In a dredging head, silt passes a screen and runs through a short box to the pump above it. This piece is the bottom and back of that box. The datum is where the pump's axis meets the underside of the pump's deck; x is rearward, y up.

- The deck's opening reaches 72 mm behind the axis; the suction eye is 100 mm across.
- At the front, the piece meets the hood's sloping outer skin at (−257, −161).
- Two side plates, 4.76 mm thick, stand on it; their outer faces are 306 mm apart.
- Behind the axis it may go no lower than y = −130 and no further back than x = 110, for ground clearance.
- Flow: 90 m³/h of slurry with grains up to 20 mm.
- Its side edges lie open to the hand.
- 40 a year.

The flow has to turn upward into the eye without a pocket where silt settles. One sheet does this with a single fold. The floor runs back from the hood for 278 mm and rises 11°, then a back wall 127 mm long climbs to the deck at about 56°.

The back meets the deck 86 mm behind the axis, 14 mm clear of the opening. Under the eye's middle the floor is 109 mm down, and at the eye's rear edge the back wall still leaves 54 mm. Even a ring only 54 mm high gives π × 100 × 54 mm, over twice the eye's own area, so the sheet doesn't throttle the pump.

I make it from 4.76 mm S355, laser-cut and folded with an 8 mm inner radius. A fold has no seam in the path of the grit, which two welded plates would have at the knee. The sheet is 306 mm wide, so the side plates stand on it with their outer faces flush, and their welds are reached from outside.

The laser leaves the side edges sharp, where a hand can reach them. Those of the outer face get a 0.3 mm chamfer while the sheet is still flat, and it is folded with them outward; those of the inner face go under the side plates' welds.

The model, in build123d:

```python
"""Intake floor. Leads the silt from the screen to the pump's eye

The origin is the head's pivot, x rearward and y up; the brief's datum lies at (24, -179.23). z runs across the sheet, from its middle.
"""

import math
from build123d import *

T5 = 4.76
T8 = 7.94
T10 = 9.53
EDGE_BREAK = 0.3  # on cut edges that lie open to the hand
HOOD = [(-386, -60), (-186, -143), (-186, -270), (-243, -346), (-336, -369)]  # inner face, from the top edge to the lip
VOLUTE_FOOT = -162
WEAR_T, DECK_T = T8 - 0.24, T10  # the wear plate as ground
DECK_TOP = VOLUTE_FOOT - WEAR_T
INTAKE_W, INTAKE_BACK = 306, [(40, -285), (110, DECK_TOP - DECK_T)]


def polar(r, degrees, about=(0, 0)):
    return (about[0] + r * math.cos(math.radians(degrees)), about[1] + r * math.sin(math.radians(degrees)))


def heading(a, b):
    return math.degrees(math.atan2(b[1] - a[1], b[0] - a[0]))


def beside(a, b, along, left=0):
    """The point so far along the line from a to b, and so far to its left."""
    return polar(left, heading(a, b) + 90, polar(along, heading(a, b), a))


def meet(a, b, c, d):
    """Where the line through a and b crosses that through c and d."""
    ab, cd, ac = Vector(b) - Vector(a), Vector(d) - Vector(c), Vector(c) - Vector(a)
    p = Vector(a) + ab * (ac.cross(cd).Z / ab.cross(cd).Z)
    return (p.X, p.Y)


def shifted(line, left, closed=False):
    """A run of corners, moved sideways."""
    runs = [(beside(a, b, 0, left), beside(a, b, math.dist(a, b), left)) for a, b in zip(line, line[1:] + line[:closed])]
    corners = [meet(*p, *q) for p, q in zip(runs, runs[1:])]
    return [meet(*runs[-1], *runs[0]), *corners] if closed else [runs[0][0], *corners, runs[-1][1]]


def closed_face(stops):
    """A face whose edge runs from stop to stop; a stop is a point, or the three points of an arc."""
    edges = []
    for here, there in zip(stops, stops[1:] + stops[:1]):
        if len(here) == 3:
            edges.append(Edge.make_three_point_arc(*here))
        if math.dist(here[-1], there[0]) > 1e-6:
            edges.append(Edge.make_line(here[-1], there[0]))
    face = Face(Wire(edges))
    return face if face.normal_at().Z > 0 else -face


def outline(corners):
    """A face through corners (x, y), or (x, y, radius) where they are round."""
    stops = []
    for before, corner, after in zip(corners[-1:] + corners, corners, corners[1:] + corners[:1]):
        p, radius = corner[:2], corner[2] if len(corner) > 2 else 0
        turn = (heading(p, after) - heading(before, p) + 180) % 360 - 180
        back, side = radius * math.tan(math.radians(abs(turn) / 2)), math.copysign(radius, turn)
        start = beside(p, before, back)
        centre = polar(side, heading(before, p) + 90, start)
        stops.append((start, beside(centre, p, radius), beside(p, after, back)) if radius else (p,))
    return closed_face(stops)


def strip(inner, thickness, radius):
    """The section of a bent sheet whose inner face runs clockwise through these corners."""
    rounded = lambda line, r: [line[0], *[(*p, r) for p in line[1:-1]], line[-1]]
    return outline(rounded(inner, radius) + rounded(shifted(inner, thickness), radius + thickness)[::-1])


def on_hood(face, along, out=0):
    """A point on one of the hood's four faces, so far outside its inner skin."""
    return beside(HOOD[face], HOOD[face + 1], along, out)


INTAKE_LINE = [INTAKE_BACK[1], INTAKE_BACK[0], on_hood(2, 84, T5)]
INTAKE_BEND = 8

with BuildPart() as floor:
    extrude(strip(INTAKE_LINE, T5, INTAKE_BEND), INTAKE_W / 2, both=True)
    outer = [face for face in floor.faces() if face.normal_at().Y < -0.4]  # under the floor, round the fold and behind the back wall
    chamfer([edge for face in outer for edge in face.edges() if abs(edge.center().Z) > 1], EDGE_BREAK)  # cut before the sheet is folded

result = floor.part
```
